The core of a filament print head on a robot's tool face: it guides 1.75 mm filament through the drive and carries the hot end. Datum: filament axis, bracket's underside z = 0; y toward the idler, x toward the motor; mm.

- Bracket above: M3 threads at (2, ±28.5), 3 mm dowel at (0, 19).
- Motor plate at x = 7: M3 on a 26 square round the motor's axis, y = -5.3, z = -18.
- Feed wheel on that axis: 9 across, on a shaft that reaches 4 past the filament.
- Idler slide: 11.9 (x) x 11.2 (y) x 15.9 (z), front at y = 2, centred at x = 1, z = -18; travel 1.2. Its roller, 10 across and 4 wide, is centred at x = 0, y = 5.5, z = -18, and so stands out to y = 0.5. Behind it a 4.6 mm spring of 30 N with an M6 set screw.
- Heat sink on the far side, held by two of the motor's four screws.
- Below: M6 heat break. Above: 4 mm PTFE tube.
- Feed force 33 N. 300 a year.

Wheel, idler and hot end must stay in line with the filament, so one block of 6061 holds them all, milled from plate. It also leads heat from the hot end to the sink.

It is 14 mm thick, with the filament in the middle. From the motor's side I sink a stepped well for the wheel, 13 mm and then 11 mm wide, and a 12 x 16 mm pocket for the slide, 12.4 mm long, which is the slide and its travel. The pocket's ends are the idler's stops. An M6 hole from the edge takes the spring and its screw.

Soft filament buckles where it is free, so a 2.2 mm hole is drilled from both ends toward the nip, and opens at the top into a 7 mm deep socket for the tube. The heat break's M6 thread is in line below.

A well 13 mm wide all the way down would cut this hole away near the nip, so on the wheel's side the filament would be free for 4.8 mm above and below it. PLA bears the 33 N there, but soft TPU (about 30 MPa) buckles at π² x 30 x 0.46 / 4.8² = 6 N. So the well narrows to 11 mm from 5 mm deep on, where the filament runs. Its first 5 mm stay 13 mm wide for the wheel's set screw, whose edge turns 5.2 mm from the axis: 11 mm would clear that by only 0.3 mm, and the M3 screws have 0.2 mm of play. That leaves 3.3 mm free and 13 N, so TPU must still be fed slowly.

Two ears, 3.5 mm thick, hang the whole head on two screws, and the dowel fixes its place.

The part in build123d (millimetres):

```python
"""Feed block. The filament's axis is at x = -6, y = 0, and the bracket's underside at z = -91; the axes point as in the brief."""

from math import acos, cos, radians, sin, sqrt, tan
from typing import NamedTuple
from build123d import *

PX, NX, PY, NY, PZ, NZ = (Vector(v) for v in ((1, 0, 0), (-1, 0, 0), (0, 1, 0), (0, -1, 0), (0, 0, 1), (0, 0, -1)))
PITCH = {3: 0.5, 4: 0.7, 5: 0.8, 6: 1, 8: 1.25, 10: 1.5, 12: 1.75, 16: 2}  # ISO 261, coarse
CLEAR = {3: 3.4, 4: 4.5, 5: 5.5, 6: 6.6, 8: 9, 10: 11, 16: 18}  # ISO 273
STOCK = 3  # machining allowance on castings
LEAD_IN, RAMP = 0.5, 2


class Holes(NamedTuple):
    """Like holes: their mouths, the way that the mouths look, diameter and full depth."""

    at: list
    out: Vector
    d: float
    depth: float
    kind: str = "drill"  # or tap, ream
    through: bool = False
    bore: tuple = (0, 0)  # counterbore or spot face: diameter, depth
    sink: float = 0  # countersink, 90 degrees
    fine: float = 0  # pitch, if not coarse
    point: float = 140  # of the drill

    @property
    def pitch(self):
        return (self.fine or PITCH[self.d]) if self.kind == "tap" else 0

    @property
    def drilled(self):
        """How deep the drill's full diameter goes."""
        return self.depth + ((3.6 if self.through else 2.5) * self.pitch or (1 if self.through or self.kind == "ream" else 0))


class Seat(NamedTuple):
    """A round machined face or recess: middle of its mouth, diameter, depth, and the hole that was there before."""

    at: tuple
    out: Vector
    d: float
    depth: float = 0
    cored: float = 0
    fit: bool = False  # H7, with a lead-in
    over: float = 0  # metal above the mouth


class Ramp(NamedTuple):
    """A lead-in of 30 degrees at the mouth of a bore that an O-ring enters."""

    at: tuple
    out: Vector
    d: float


class Groove(NamedTuple):
    """A round groove in a face: middle of its mouth, mean diameter, width and depth."""

    at: tuple
    out: Vector
    d: float
    width: float
    depth: float


class Pocket(NamedTuple):
    """A flat machined floor: its level along out, its outline on the other two axes, and the metal above it."""

    level: float
    out: Vector
    outline: list
    over: float = STOCK
    rim: float = 0  # metal lies only so far inside the outline; 0: all over


def polar(r, angle, u=0, v=0):
    return u + r * cos(radians(angle)), v + r * sin(radians(angle))


def spots(out, level, points):
    """Points (u, v) on the other two axes, at a level along the axis of out."""
    return [(level, u, v) if out.X else (u, level, v) if out.Y else (u, v, level) for u, v in points]


def circle(pcd, count, start=0, u=0, v=0):
    return [polar(pcd / 2, start + 360 * k / count, u, v) for k in range(count)]


def grid(us, vs):
    return [(u, v) for u in us for v in vs]


def oblong(u0, u1, v0, v1, r=0):
    """Outlines are corners (u, v), or (u, v, radius) where they are rounded."""
    return [(u0, v0, r), (u1, v0, r), (u1, v1, r), (u0, v1, r)]


def tapped(out, level, points, m, depth, **more):
    return Holes(spots(out, level, points), out, m, depth, "tap", **more)


def clearing(out, level, points, m, depth, **more):
    return Holes(spots(out, level, points), out, CLEAR[m], depth, through=True, **more)


WAVE_FACE = 19
RING_Z = (-59.5, -21)
J6_SEAT = RING_Z[0]
J6_FACE = J6_SEAT - WAVE_FACE
FLANGE_T = 7.5
FLANGE_Z = J6_FACE - FLANGE_T
HEAD_UNDER = FLANGE_Z - 5
WEB_X = (1, 5)
FEED_X = -13
FILAMENT_X = -6
STEPPER = 35
FEED_Z = HEAD_UNDER - 18
STEPPER_AT, IDLER_AT = (-5.3, FEED_Z), (5.5, FEED_Z)
HEAD_SQUARE = oblong(STEPPER_AT[0] - STEPPER / 2, 14, STEPPER_AT[1] - STEPPER / 2, STEPPER_AT[1] + STEPPER / 2)
HEAD_FOOT, HEAD_SCREWS = HEAD_SQUARE[0][1], circle(26 * sqrt(2), 4, 45, *STEPPER_AT)
BLOCK_SCREWS = HEAD_SCREWS[1::2]
SLIDE_X = (-11, WEB_X[0])
SLIDE_Y = (2, 13.2)
SLIDE_HALF = 8
SLIDE_STROKE = 1.2
FEED_END = 25
EAR_Y, EAR_T, EAR_SCREWS, HEAD_PIN = 32.5, 3.5, grid((-4,), (-28.5, 28.5)), [(FILAMENT_X, 19)]
FEED_BLOCK = oblong(-EAR_Y, EAR_Y, HEAD_FOOT, HEAD_UNDER)
FILAMENT_WAY = 2.2
FEED_TUBE = (2, 4)
TUBE_SOCKET = 7
BLOCK_SINKS = Holes(spots(NX, FEED_X, BLOCK_SCREWS), NX, 0, 0, bore=(6, 5.5))
FEED_BLOCK_CUTS = [
    Seat((WEB_X[0], *STEPPER_AT), PX, 13, 5), Seat((WEB_X[0], *STEPPER_AT), PX, 11, 12.5),  # wide for the wheel's set screw, narrow where the filament runs
    Seat((WEB_X[0], *IDLER_AT), PX, 11, 9.5), clearing(PX, WEB_X[0], HEAD_SCREWS, 3, 14), BLOCK_SINKS,
    Pocket(SLIDE_X[0], PX, oblong(SLIDE_Y[0], SLIDE_Y[1] + SLIDE_STROKE, IDLER_AT[1] - SLIDE_HALF, IDLER_AT[1] + SLIDE_HALF, 2.5), SLIDE_X[1] - SLIDE_X[0]),
    tapped(PY, FEED_END, [(FILAMENT_X, IDLER_AT[1])], 6, FEED_END - SLIDE_Y[1] - SLIDE_STROKE, through=True),
    *(Pocket(HEAD_UNDER - EAR_T, NZ, oblong(FEED_X - 11, WEB_X[0] + 11, *span, 10), HEAD_UNDER - EAR_T - HEAD_FOOT) for span in ((-EAR_Y - 12, HEAD_SQUARE[0][0]), (FEED_END, EAR_Y + 14))),
    clearing(PZ, HEAD_UNDER, EAR_SCREWS, 3, EAR_T), Holes(spots(PZ, HEAD_UNDER, HEAD_PIN), PZ, 3, 6, "ream"), tapped(NZ, HEAD_FOOT, [(FILAMENT_X, 0)], 6, 7.5),
    Holes([(FILAMENT_X, 0, HEAD_UNDER)], PZ, FILAMENT_WAY, HEAD_UNDER - FEED_Z, bore=(FEED_TUBE[1] - 0.1, TUBE_SOCKET)),  # the filament's way is drilled to the nip from both ends
    Holes([(FILAMENT_X, 0, HEAD_FOOT)], NZ, FILAMENT_WAY, FEED_Z - HEAD_FOOT),
]


def corners(outline):
    """For each corner: where its rounding starts, its middle, where it ends, and its radius (+ if it turns left)."""
    found = []
    for before, here, after in zip(outline[-1:] + outline[:-1], outline, outline[1:] + outline[:1]):
        p, r = Vector(here[:2]), here[2] if len(here) > 2 else 0
        a, b = (Vector(before[:2]) - p).normalized(), (Vector(after[:2]) - p).normalized()
        half = acos(max(-1, min(1, a.dot(b)))) / 2
        found.append((p + a * (r / tan(half)), p + (a + b).normalized() * (r / sin(half) - r), p + b * (r / tan(half)), r if b.cross(a).Z > 0 else -r) if r else (p, p, p, 0))
    return found


def face(outline, out=PZ, level=0):
    """The outline as a face square to out, at a level on that axis."""
    marks = [spots(out, level, [(p.X, p.Y) for p in corner[:3]]) for corner in corners(outline)]
    edges = []
    for (start, middle, end), following in zip(marks, marks[1:] + marks[:1]):
        if start != end:
            edges.append(Edge.make_three_point_arc(start, middle, end))
        if (Vector(end) - Vector(following[0])).length > 1e-6:
            edges.append(Edge.make_line(end, following[0]))
    return Face(Wire(edges))


def prism(outline, out, start, end, draft=0):
    """The outline extruded from one level to another, narrowing by its draft."""
    way = Vector(*(abs(c) for c in out)) * (1 if end > start else -1)
    sketch = face(outline, out, start)
    if sketch.normal_at().dot(way) < 0:
        sketch = face(outline[::-1], out, start)
    with BuildPart() as solid:
        extrude(sketch, abs(end - start), taper=draft)
    return solid.part


def turned(profile, at=(0, 0, 0), along=PZ):
    """A profile of (radius, station) revolved about an axis."""
    with BuildPart() as solid:
        revolve(face(profile, PY), Axis.Z)
    return Plane(at, z_dir=along) * solid.part


def tube(bore, d, start, end):
    return [(bore / 2, start), (d / 2, start), (d / 2, end), (bore / 2, end)]


def hole_profile(holes):
    """Counterbore or countersink, hole, tap drill and drill point."""
    wide, low = holes.bore
    mouth = [(wide / 2, 4), (wide / 2, -low)] if wide else [(max(holes.sink, holes.d) / 2, 0)]
    if not holes.d:
        return [(0, 4), *mouth, (0, -low)]
    if wide or holes.sink:
        mouth.append((holes.d / 2, -low or (holes.d - holes.sink) / 2))
    core = (holes.d - holes.pitch) / 2
    thread = [(holes.d / 2, -holes.depth), (core, -holes.depth)] if holes.pitch else []
    return [(0, mouth[0][1]), *mouth, *thread, (core, -holes.drilled), (0, -holes.drilled - core / tan(radians(holes.point / 2)))]


def machine(cuts):
    """Takes faces, seats and holes out of the part that is being built."""
    drills = []
    for cut in cuts:
        if isinstance(cut, Pocket):
            add(prism(cut.outline, cut.out, cut.level, cut.level + sum(cut.out) * (cut.over + 1)), mode=Mode.SUBTRACT)
        elif isinstance(cut, Seat):
            r, top = cut.d / 2, cut.over + 1
            mouth = [(r, -LEAD_IN), (r + LEAD_IN, 0), (r + LEAD_IN, top)] if cut.fit else [(r, top)]
            add(turned([(0, -cut.depth), (r, -cut.depth), *mouth, (0, top)], cut.at, cut.out), mode=Mode.SUBTRACT)
        elif isinstance(cut, Ramp):
            add(turned([(0, -RAMP), (cut.d / 2, -RAMP), (cut.d / 2 + RAMP * tan(radians(30)), 0), (0, 0)], cut.at, cut.out), mode=Mode.SUBTRACT)
        elif isinstance(cut, Groove):
            add(turned(tube(cut.d - cut.width, cut.d + cut.width, -cut.depth, 0), cut.at, cut.out), mode=Mode.SUBTRACT)
        else:
            drill = turned(hole_profile(cut))
            drills += [Plane(at, z_dir=cut.out) * drill for at in cut.at]
    if drills:
        add(drills, mode=Mode.SUBTRACT)


outline = FEED_BLOCK
out = PX
start = FEED_X
end = WEB_X[0]
cuts = FEED_BLOCK_CUTS

with BuildPart() as block:
    add(prism(outline, out, start, end))
    machine(cuts)

result = block.part
```
